Design the piece that joins two tubes at each corner of a drone's hexagonal bracing ring.

- The tubes are 10 x 10 mm square with 1 mm walls, mitred at 30 degrees, and meet at an included angle of 120 degrees. The joint must be hidden inside them.
- Datum: the point where the tube axes cross. A vertical M3 screw passes through here on its way to the motor above.
- Each tube has a 3.2 mm hole in its lower wall, 13 mm along its axis, for an M3 x 8 screw from below.
- A sideways knock of 60 N on the corner puts about 35 N of push or pull into each tube.
- The tubes slide on lengthwise during assembly.

Outdoor use, dry. Quantity: 3,000 a year.

The key must slip into both tubes and carry push and pull between them. I mill it from 6061 as a flat V, 7.8 mm thick with legs 7.8 mm wide. That leaves 0.2 mm in the 8 mm bore, enough to slide on yet still line up the mitre.

Each leg reaches 26 mm from the corner, twice the distance to its screw, so the tube is guided on both sides of the screw. The legs are tapped M3 right through. An M3 x 8 screw passes the 1 mm wall and engages 7 mm, and its tip stays inside the key.

The hole at the corner is 3.2 mm clearance, because that screw has to clamp onto the motor and not onto the key.

A round relief of 2.5 mm radius at the inner corner clears the edge where the two tube walls meet. The leg ends have 2 mm radii, which help them find the tubes.

The model, in CadQuery:

```python
"""Corner key. Sits in the mitre of two tubes.

The origin is on the corner screw's axis at the key's underside, 4 mm below the point where the tube axes cross; x points out of the ring.
"""

import math
import cadquery as cq

M3, M3_CLEAR = 3, 3.2
MITRE = 30
KEY, KEY_LEG, KEY_SCREW, KEY_RELIEF = 7.8, 26, 13, 2.5


def polar(r, angle, side=0.0):
    """The point at radius r along that angle, moved sideways to the left."""
    c, s = math.cos(math.radians(angle)), math.sin(math.radians(angle))
    return r * c - side * s, r * s + side * c


KEY_ANGLES = (90 + MITRE, -90 - MITRE)

heel, (left, right) = KEY / 2 / math.cos(math.radians(MITRE)), KEY_ANGLES
corners = [(heel, 0), polar(KEY_LEG, left, -KEY / 2), polar(KEY_LEG, left, KEY / 2), (-heel, 0),
           polar(KEY_LEG, right, -KEY / 2), polar(KEY_LEG, right, KEY / 2)]

key = (
    cq.Workplane("XY")
    .polyline(corners)
    .close()
    .extrude(KEY)
    .edges("|Z")
    .filter(lambda e: abs(e.Center().x + heel) > 0.01)  # all but the inner corner
    .fillet(2)
)
key = (
    key.faces(">Z")
    .workplane(origin=(0, 0, 0))
    .pushPoints([(-heel - KEY_RELIEF / 2, 0)])
    .hole(2 * KEY_RELIEF)  # clears the inner corner of the mitre
    .pushPoints([(0, 0)])
    .hole(M3_CLEAR)
    .pushPoints([polar(KEY_SCREW, a) for a in KEY_ANGLES])
    .hole(M3)
)

result = key
```
